Design the fork of a mower's left caster. The swivel axis is x = y = 0, z is above ground, and the wheel trails toward +y.

The wheel, 100 in diameter and 32 wide, is centred at (0, 45, 50). It runs on a sleeve of 10.03 bore that reaches from x 22.5 to -15.5, with a 3 mm cross hole along y at x 19. Support it from the -x side only. Above, the fork swivels in two plain bushes of 10 bore, at z 121.5 to 129.5 and 145.5 to 157.5; the housing's bore ends at z 158.5. Between them a collar with a 3 mm cross hole at z 140.5 takes the load. When the mower is lifted, fork and collar drop 6 mm. The housing's underside is at z 118.

A kerb gives 240 N upward at the wheel. It stands in wet grass all season. 150 a year.

Stem, leg and axle can all be one bar of 10 mm, bent. This avoids a welded fork, and the wheel slips on from the free end. I use 304 stainless, since the stem turns in plain bushes and would wear through any coating.

All bends have a 12 mm radius at the bar's middle, so one tool makes them. The first begins at z 118.4, just below the lower bush. The leg stands 32 mm beside the wheel's middle, which leaves 11 mm for grass to fall through.

At the second bend the kerb load has a lever of about 49 mm: 240 × 49 / 98 mm³ = 120 MPa, against a proof stress of some 200.

The stem ends at z 157, 1.5 mm short of the bore's end, so the collar carries the load. Two 3 mm holes for pins are drilled in a jig after bending, and both ends are chamfered by 0.5 mm.

The part in OpenSCAD (millimetres):

```openscad
// Left caster rod.

$fn = 96;

CASTER_R = 50;
CASTER_TRAIL = 45;
CASTER_SIDE = 32;
CASTER_ROD = 10;
CASTER_BEND = 12;
BLOCK_Z = 118;
BEARING_6802 = [15, 24, 5];
DROP = 6;
LOW_BUSH = [24, 8];
STEM_COLLAR = [20, 10];
TOP_BUSH = [18, 12];
STEM_PIN = 3;
SLEEVE_BEARINGS = [11, 29];
SLEEVE_PIN_Z = 3.5;
LEAD_IN = 0.5;

BLOCK_CLIP = BLOCK_Z + 3.5;
STEM_COLLAR_Z = BLOCK_CLIP + LOW_BUSH[1] + DROP;
STEM_PIN_Z = STEM_COLLAR_Z + STEM_COLLAR[1] / 2;
BLOCK_SEAT = STEM_COLLAR_Z + STEM_COLLAR[1] + 1;
STEM_TOP = BLOCK_SEAT + TOP_BUSH[1] - 1.5;
ROD_KNEE = [110, 8, 98];
SLEEVE_END = (SLEEVE_BEARINGS[0] + SLEEVE_BEARINGS[1] + BEARING_6802[2]) / 2;
BEND_STEPS = 24;

// The corners of the bent rod, from the top of the stem down to the end of the axle.
function caster_path(hand) = [
    [0, 0, STEM_TOP],
    [0, 0, ROD_KNEE[0]],
    [hand * CASTER_SIDE, ROD_KNEE[1], ROD_KNEE[2]],
    [hand * CASTER_SIDE, CASTER_TRAIL, CASTER_R],
    [-hand * SLEEVE_END, CASTER_TRAIL, CASTER_R]
];

// The middles of the two pin holes, which run along y.
function caster_pins(hand) = [
    [0, 0, STEM_PIN_Z],
    [hand * (SLEEVE_PIN_Z - SLEEVE_END), CASTER_TRAIL, CASTER_R]
];

function unit(v) = v / norm(v);

// Vector v turned by angle a about a unit axis.
function turn(v, axis, a) =
    v * cos(a) + cross(axis, v) * sin(a) + axis * (axis * v) * (1 - cos(a));

// Direction of the straight that leaves corner i.
function heading(p, i) = unit(p[i + 1] - p[i]);
function bend_axis(p, i) = unit(cross(heading(p, i - 1), heading(p, i)));
function bend_angle(p, i) = acos(heading(p, i - 1) * heading(p, i));

// A crosswise vector carried along the rod without twist.
function side(p, i) =
    i == 0 ? [1, 0, 0] : turn(side(p, i - 1), bend_axis(p, i), bend_angle(p, i));

// A circle of points around direction d, starting at side u.
function ring(centre, d, u, r) = [
    for (j = [0 : $fn - 1])
        centre + r * (u * cos(360 * j / $fn) + cross(d, u) * sin(360 * j / $fn))
];

// The rings around the bend at corner i.
function bend_rings(p, i, bend, r) =
    let (
        d = heading(p, i - 1),
        u = side(p, i - 1),
        axis = bend_axis(p, i),
        angle = bend_angle(p, i),
        inward = cross(axis, d),
        centre = p[i] - d * bend * tan(angle / 2) + inward * bend
    )
    [
        for (k = [0 : BEND_STEPS])
            let (a = angle * k / BEND_STEPS)
            ring(centre - bend * turn(inward, axis, a), turn(d, axis, a), turn(u, axis, a), r)
    ];

// A round rod along the corners p, with rounded bends and chamfered ends.
module bent_rod(p, r, bend, lead) {
    last = len(p) - 1;
    d0 = heading(p, 0);
    d1 = heading(p, last - 1);
    u0 = side(p, 0);
    u1 = side(p, last - 1);
    rings = [
        ring(p[0], d0, u0, r - lead),
        ring(p[0] + d0 * lead, d0, u0, r),
        for (i = [1 : last - 1]) each bend_rings(p, i, bend, r),
        ring(p[last] - d1 * lead, d1, u1, r),
        ring(p[last], d1, u1, r - lead)
    ];
    n = $fn;
    m = len(rings);
    polyhedron(
        points = [for (circle_points = rings) each circle_points],
        faces = [
            [for (j = [0 : n - 1]) j],
            [for (j = [0 : n - 1]) m * n - 1 - j],
            for (k = [0 : m - 2], j = [0 : n - 1])
                let (a = k * n + j, b = k * n + (j + 1) % n)
                each [[a, a + n, b + n], [a, b + n, b]]
        ],
        convexity = 6
    );
}

hand = -1;

difference() {
    bent_rod(caster_path(hand), CASTER_ROD / 2, CASTER_BEND, LEAD_IN);
    for (spot = caster_pins(hand))
        translate(spot)
            rotate([90, 0, 0])
                cylinder(h = CASTER_ROD + 2, r = STEM_PIN / 2, center = true);
}
```
